A servo motor's front bearing, 40 x 80 mm and 18 +0/-0.12 mm wide, has to be clamped in its housing by a cover that also closes the motor round the shaft. Take the motor's mounting face as datum, inward positive: the housing has a 109.5 mm recess with its floor at 6.5 mm, four M5 threads on a 96 mm circle at 45°, and an 80.01 mm bore in which the bearing's front face lies at 9 mm. Its outer ring is free to touch from 68 mm diameter outward; inside that, the bearing's seal lies 0.7 mm below the ring's face. A circlip on the shaft reaches radius 25 and forward to 7.25 mm. The shaft is 40 mm thick here. Some customers add a 40 x 58 x 8 oil seal from the front. Nothing may stand more than 3 mm in front of the datum. The outward push is 980 N plus a 200 N preload; 6,000 a year.

The cover must press on the bearing and never bottom on the housing. Its nose is therefore 2.78 mm long where the recess leaves 2.5 mm, so the cover stands 0.28 mm off the floor, and still 0.16 mm with the narrowest bearing. Four M5 at 2 N m give about 2 kN each, well over the 1.18 kN push.

It is a thin, shallow disc, which suits pressure die casting in A380; only the nose, the back face, the seal seat and the shaft gap are turned. The body is 9 mm thick and ends 2.78 mm in front of the datum, 0.22 mm inside the 3 mm limit. A 9.2 mm body would leave only 0.02 mm, less than an as-cast front face and the housing's depth can be held to. The seal seat takes 8.3 mm of the body, since an 8 mm seal needs 0.3 mm over its width. The wall behind the seat is 1.2 mm, which is enough, as it carries no thrust. Notches leave 3.5 mm lugs under the screws, so the 5 mm heads stay below the front face.

The seal seat is 58 mm wide and 8.3 mm deep. Behind it a 41 mm hole leaves 0.5 mm round the shaft. A 66 mm relief clears the circlip, and pockets in the front keep the walls even.

The model, in CadQuery:

```python
"""Front cover. z = 0 is its back face, 6.22 mm inward of the motor's mounting face, and z points inward."""

import math
import cadquery as cq

PLAY = 0.03  # on the diameter, off the spigot or shaft
LEAD = 0.5  # lead-in chamfer
DIE_STOCK = 0.5
CORE_DRAFT = 2.5
CLEAR = {2.5: 2.9, 3: 3.4, 4: 4.5, 5: 5.5, 6: 6.6, 8: 9}
MOUNT_ANGLES = (45, 135, 225, 315)
RECESS_Z = 6.5
FRONT_COVER_D, FRONT_COVER_T = 109, 9  # the as-cast front face ends 2.78 in front of the mounting face, where 3 is allowed
FRONT_NIP = 0.28  # the cover stands this far off the flange, so that its screws, at 2 N m, clamp even the narrowest bearing
FRONT_SCREW_R = 48
FRONT_LUG_T = 3.5
FRONT_NOTCH_W = 11
OIL_SEAT_D, OIL_SEAT_DEPTH, SHAFT_GAP_D, RELIEF_D, RELIEF_DEPTH = 58, 8.3, 41, 66, 2.3  # for the optional oil seal 40 x 58 x 8
NOSE_CORE_R, NOSE_CORE_D = 36.4, 4  # cored holes in the nose, between the screws and the shaft
POCKET_IN, POCKET_OUT, POCKET_ANGLE, POCKET_RIB, POCKET_DEPTH = 34, 50, 33, 5, 6
FRONT_BEARING, FRONT_BEARING_Z = (40, 80, 18, 52.5, 68), 9  # 6208
FRONT_COVER_Z = RECESS_Z - FRONT_NIP
FRONT_NOSE_L = FRONT_BEARING_Z - FRONT_COVER_Z


def polar(r, angle):
    return r * math.cos(math.radians(angle)), r * math.sin(math.radians(angle))


def lean(depth, angle=CORE_DRAFT):
    return depth * math.tan(math.radians(angle))


def section(points):
    """Half section (r, z) to revolve."""
    return cq.Workplane("XZ").polyline(points).close()


def stock_over(contour, way):
    """What the lathe takes off a contour that looks along way."""
    far = way * (max(way * z for _, z in contour) + 2)
    return section([*contour, (contour[-1][0], far), (contour[0][0], far)]).revolve(360, (0, 0, 0), (0, 1, 0))


def core_pin(d, depth):
    """A cored hole that goes down from z = 0."""
    return cq.Solid.makeCone(d / 2 - lean(depth), d / 2, depth, pnt=cq.Vector(0, 0, -depth))


NOSE_R = (FRONT_BEARING[1] - 2 * PLAY) / 2
FRONT_COVER_BACK = [(RELIEF_D / 2 - 1, FRONT_NOSE_L), (NOSE_R - 0.3, FRONT_NOSE_L), (NOSE_R, FRONT_NOSE_L - 0.3), (NOSE_R, 0), (FRONT_COVER_D / 2 + 1, 0)]
OIL_SEAT = [(OIL_SEAT_D / 2 + LEAD, -FRONT_COVER_T), (OIL_SEAT_D / 2, LEAD - FRONT_COVER_T), (OIL_SEAT_D / 2, OIL_SEAT_DEPTH - FRONT_COVER_T),
            (SHAFT_GAP_D / 2, OIL_SEAT_DEPTH - FRONT_COVER_T), (SHAFT_GAP_D / 2, FRONT_NOSE_L - RELIEF_DEPTH + 1), (SHAFT_GAP_D / 2 - 1, FRONT_NOSE_L - RELIEF_DEPTH + 1)]


def front_cover_casting():
    face, nose, relief = -FRONT_COVER_T, FRONT_NOSE_L + DIE_STOCK, FRONT_NOSE_L - RELIEF_DEPTH
    seat_r, floor, gap_r = OIL_SEAT_D / 2 - 0.3, OIL_SEAT_DEPTH - FRONT_COVER_T - DIE_STOCK, SHAFT_GAP_D / 2 - DIE_STOCK
    casting = section([
        (FRONT_COVER_D / 2, DIE_STOCK), (FRONT_COVER_D / 2 - lean(DIE_STOCK - face, 1.6), face), (seat_r, face), (seat_r - DIE_STOCK, floor), (gap_r, floor), (gap_r - 0.2, relief),
        (RELIEF_D / 2 - 0.3, relief), (RELIEF_D / 2, nose), (NOSE_R + DIE_STOCK, nose), (NOSE_R + DIE_STOCK + 0.1, DIE_STOCK),
    ]).revolve(360, (0, 0, 0), (0, 1, 0))

    # a pair of pockets, one on each side of a rib
    pockets = (
        cq.Sketch()
        .polygon([(0, 0), polar(FRONT_COVER_D, -POCKET_ANGLE), polar(FRONT_COVER_D, POCKET_ANGLE), (0, 0)])
        .circle(POCKET_OUT, mode="i")
        .circle(POCKET_IN, mode="s")
        .rect(FRONT_COVER_D, POCKET_RIB, mode="s")
        .vertices()
        .fillet(2.5)
    )
    pair = cq.Workplane("XY", origin=(0, 0, face)).placeSketch(pockets).extrude(POCKET_DEPTH, taper=10)
    for angle in (0, 90, 180, 270):
        casting = casting.cut(pair.rotate((0, 0, 0), (0, 0, 1), angle))

    notches = (  # notches for the screw heads
        cq.Workplane("XY", origin=(0, 0, face))
        .polarArray(FRONT_SCREW_R + FRONT_NOTCH_W / 2, MOUNT_ANGLES[0], 360, 4)
        .slot2D(2 * FRONT_NOTCH_W, FRONT_NOTCH_W)
        .extrude(FRONT_COVER_T - FRONT_LUG_T, taper=4.5)
    )
    pin = core_pin(NOSE_CORE_D, FRONT_COVER_T - 1)
    pins = (
        cq.Workplane("XY", origin=(0, 0, nose))
        .polarArray(NOSE_CORE_R, MOUNT_ANGLES[0], 360, 4)
        .eachpoint(lambda loc: pin.moved(loc), True)
    )
    return casting.cut(notches).cut(pins)


cover = (
    front_cover_casting()
    .cut(stock_over(FRONT_COVER_BACK, 1))
    .cut(stock_over(OIL_SEAT, -1))
    .copyWorkplane(cq.Workplane("XY", origin=(0, 0, FRONT_NOSE_L)))
    .polarArray(FRONT_SCREW_R, MOUNT_ANGLES[0], 360, 4)
    .hole(CLEAR[5])
)

result = cover
```
